Each feed crank on our milling machine has a graduated dial that the operator turns to zero and then locks by hand. This part does the locking.

Measure along the shaft from the outer face of its bearing. The dial turns on a holder and ends in a flat face at 36, with a 32 mm hole and a boss 66 across. The holder carries an M32 x 1.5 thread from 36 to 48, then a 26 mm neck up to the crank at 58. Leave the crank some air: go no further than 54, and no wider than 60.

It is tightened with two fingers and a thumb, often oily, to about 2 N m. It sees coolant and chips. There are four on a machine, 1,200 a year.

A ring with a thread and a rough rim is all this takes, so it is turned from 11SMnPb30 bar, which cuts cleanly at 1,200 a year, and blackened.

It fills the holder's thread exactly, from 36 to 48. That gives 12 / 1.5 = 8 turns of thread and leaves 10 mm of air before the crank. The outside is 46 mm. At 2 N m the fingers then pull with 2,000 / 23 = 87 N in all, shared between them. A plain rim would be too smooth for oily hands: a firm pinch presses with some 100 N from each side, and at a friction of about 0.2 that gives 2 x 100 x 0.2 x 23 = 920 N mm, or 0.9 N m of the 2 needed. So the rim has a coarse straight knurl of 1.6 mm pitch between the chamfers: 90 grooves, 0.6 deep, with 45 degree flanks. For 2 N m the pull must be 2,000 / (2 x 100 x 23) = 0.43 of the pinch. At the same friction, a flank that faces the turn takes 1.2 / 0.8 = 1.5 times what presses on it, so it is enough if a fifth of the pinch lands there and the rest on the crests: 0.2 x 1.5 + 0.8 x 0.2 = 0.46, or 2.1 N m. Whether oily skin sinks in that far is not known, so the knurl's grip for oily hands is to be tested. Both outer edges have a 1.5 mm chamfer, so they don't cut the fingers.

On the dial it bears from the 32 mm thread out to 43 mm, a ring 5.5 wide that lies wholly on the 66 mm boss. No spanner flats are needed: the dial carries no load, only its own setting.

CAD program (CadQuery, mm):

```python
"""Dial nut."""

import cadquery as cq

DIAL_END = 36
DIAL_NUT_END = 48
KNURL_GROOVES, KNURL_DEPTH = 90, 0.6  # straight knurl, 1.6 pitch, for oily fingers

nut = (
    cq.Workplane("XY", origin=(0, 0, DIAL_END))
    .circle(46 / 2)
    .extrude(DIAL_NUT_END - DIAL_END)
    .faces("<Z or >Z")
    .edges()
    .chamfer(1.5)
    .faces(">Z")
    .workplane(origin=(0, 0, DIAL_NUT_END))
    .hole(32)
    .polarArray(46 / 2, 0, 360, KNURL_GROOVES)
    .polygon(4, 2 * KNURL_DEPTH)  # the square's inner corner cuts a 90 degree groove
    .cutBlind(DIAL_END - DIAL_NUT_END)
)

result = nut
```
